Background: the middle body of a servo motor holds the stator and takes about 54 W of heat from it. All lengths run from the front joint, radii from the shaft axis.

Requirements:
- Joint faces 92 apart, between two 55 square end shields. Their spigots are 47.92 (front, 8.8 long) and 48.92 (rear, 5.5 long), each with an O-ring.
- Stator stack, rim 49.03 to 49.11, from 20.5 to 72.5, entered from behind and held against 2.8 N m. Its winding ends are 47.4 across. A notch 2.1 wide at the bottom has its floor at radius 23.35.
- Four M3 screws pass through on a 55 circle, at 30° and every 90°.
- M5 mounting screws on a 63 circle at 45°, heads 8.5 across, need 35 mm of free length behind the front joint.
- A 2 mm dowel at each joint, radius 26.8, 250°.
- 10,000 a year.

The section is nearly the same from end to end, so I extrude it in 6063, with the four screw channels and a 3 mm void in each corner already in the profile. A casting would need draft, and there is no wall to spare for it.

After sawing, one chucking bores it 48 in front and 49 behind. The half-millimetre step at 20.5 stops the stack. The bore is smaller than the stack, so the housing goes on hot: at 180 °C it opens 0.18 mm, more than the largest interference of 0.11.

Corner reliefs 40.5 long are milled for the mounting screws. They come in to 26.5 mm from the axis, clear the heads by 0.7 and leave 2.0 of wall round the bore. A hole in the underside, reamed to 1.98, takes a 2 mm pin that enters the stack's notch. Two shallow grooves run along the left side and two along the right.

CAD program (OpenSCAD, mm):

```openscad
/* Housing. The solid has z = 0 at the front joint and z toward the rear. HOUSING_END, RELIEF_END, STACK_AT, STACK_END and STATOR_PIN_AT
are measured from the motor's mounting face, FLANGE_T in front of that joint. */

$fn = 96;

SQUARE = 55;
CORNER_R = 5;
FLANGE_T = 9;
HOUSING_END = 101;
RELIEF_END = 49.5;
RELIEF_AT = 17;
RELIEF_R = 6;
RELIEF_BLEND = 0.76;
GROOVE_FROM = 6;
GROOVE_TO = 11.5;
GROOVE_DEEP = 1;
VOID_D = 3;
VOID_AT = 23.5;
TIE_CIRCLE = 55;
TIE_ANGLE = 30;
M3_CLEAR = 3.4;
DOWEL_D = 2;
DOWEL_AT = 26.8;
DOWEL_ANGLE = 250;
DOWEL_DEEP = 4.5;
LEAD_IN = 0.4;
FRONT_BORE = 48;
STATOR_D = 49;
STACK_AT = 29.5;
LAMINATION_T = 0.5;
LAMINATIONS = 104;
STACK_L = LAMINATION_T * LAMINATIONS;
STACK_END = STACK_AT + STACK_L;
STATOR_PIN_L = 4;
STATOR_PIN_AT = STACK_END - 3;
STATOR_PIN_HOLE = DOWEL_D - 0.02;
eps = 0.01;

function polar(r, angle) = [r * cos(angle), r * sin(angle)];

TIE_PLACES = [for (k = [0:3]) polar(TIE_CIRCLE / 2, TIE_ANGLE + 90 * k)];
DOWEL_PLACE = polar(DOWEL_AT, DOWEL_ANGLE);

HOUSING_L = HOUSING_END - FLANGE_T;
HOUSING_BORE_PROFILE = [
    [FRONT_BORE / 2 + LEAD_IN, 0], [FRONT_BORE / 2, 2 * LEAD_IN],
    [FRONT_BORE / 2, STACK_AT - FLANGE_T], [STATOR_D / 2, STACK_AT - FLANGE_T],
    [STATOR_D / 2, HOUSING_L - 2 * LEAD_IN], [STATOR_D / 2 + LEAD_IN, HOUSING_L]];
VOID_PLACES = [for (i = [1, -1], j = [1, -1]) [i * VOID_AT, j * VOID_AT]];

// The extrusion's outside as [x, y, corner radius].
function housing_outline() =
    let (
        half = SQUARE / 2,
        floor_x = SQUARE / 2 - GROOVE_DEEP,
        lean = 0.3,
        groove = [[half, GROOVE_FROM, 0.4], [floor_x, GROOVE_FROM + lean, 0.4],
                  [floor_x, GROOVE_TO - lean, 0.4], [half, GROOVE_TO, 0.4]],
        side = concat(
            [[half, -half, CORNER_R]],
            [for (i = [3:-1:0]) [groove[i][0], -groove[i][1], groove[i][2]]],
            groove,
            [[half, half, CORNER_R]])
    )
    concat(side, [for (p = side) [-p[0], -p[1], p[2]]]);

// The arc of radius r that rounds corner b between its neighbours a and c.
function corner_arc(a, b, c, r, steps = 24) =
    let (
        u = (a - b) / norm(a - b),
        v = (c - b) / norm(c - b),
        half_angle = acos(u * v) / 2,
        centre = b + (u + v) / norm(u + v) * r / sin(half_angle),
        start = b + u * r / tan(half_angle) - centre,
        from = atan2(start[1], start[0]),
        sweep = sign(cross(b - a, c - b)) * (180 - 2 * half_angle)
    )
    [for (k = [0:steps]) centre + polar(r, from + sweep * k / steps)];

// A filled outline through [x, y, corner radius] points.
module rounded_outline(corners) {
    n = len(corners);
    xy = [for (p = corners) [p[0], p[1]]];
    polygon([for (i = [0:n - 1])
        each corner_arc(xy[(i + n - 1) % n], xy[i], xy[(i + 1) % n], corners[i][2])]);
}

// room for the mounting screws and their key
module relief(size = 30) {
    depth = RELIEF_END - FLANGE_T;
    at = size / 2 - RELIEF_R;
    hull()
        for (x = [-at, at], y = [-at, at])
            translate([x, y, 0])
                rotate_extrude()
                    polygon(concat(
                        [[0, -eps], [RELIEF_R, -eps]],
                        [for (k = [0:12])
                            [RELIEF_R - RELIEF_BLEND, depth - RELIEF_BLEND] + polar(RELIEF_BLEND, 7.5 * k)],
                        [[0, depth]]));
}

module reliefs() {
    for (i = [1, -1], j = [1, -1])
        translate([i * (RELIEF_AT + 15), j * (RELIEF_AT + 15), 0])
            relief(30);
}

module bore() {
    rotate_extrude($fn = 192)
        polygon(concat(
            [[0, -eps], [FRONT_BORE / 2 + LEAD_IN, -eps]],
            HOUSING_BORE_PROFILE,
            [[STATOR_D / 2 + LEAD_IN, HOUSING_L + eps], [0, HOUSING_L + eps]]));
}

module housing() {
    difference() {
        linear_extrude(HOUSING_L)
            difference() {
                rounded_outline(housing_outline());
                for (p = TIE_PLACES)
                    translate(p) circle(d = M3_CLEAR);
                for (p = VOID_PLACES)
                    translate(p) circle(d = VOID_D);
            }
        bore();
        reliefs();
        for (z = [0, HOUSING_L])
            translate([DOWEL_PLACE[0], DOWEL_PLACE[1], z])
                cylinder(r = DOWEL_D / 2 + 0.05, h = 2 * DOWEL_DEEP, center = true);
        // reamed under size, so that the stator's pin stays tight when hot
        translate([0, -SQUARE / 2 - eps, STATOR_PIN_AT - FLANGE_T])
            rotate([-90, 0, 0])
                cylinder(d = STATOR_PIN_HOLE, h = STATOR_PIN_L + eps);
    }
}

housing();
```
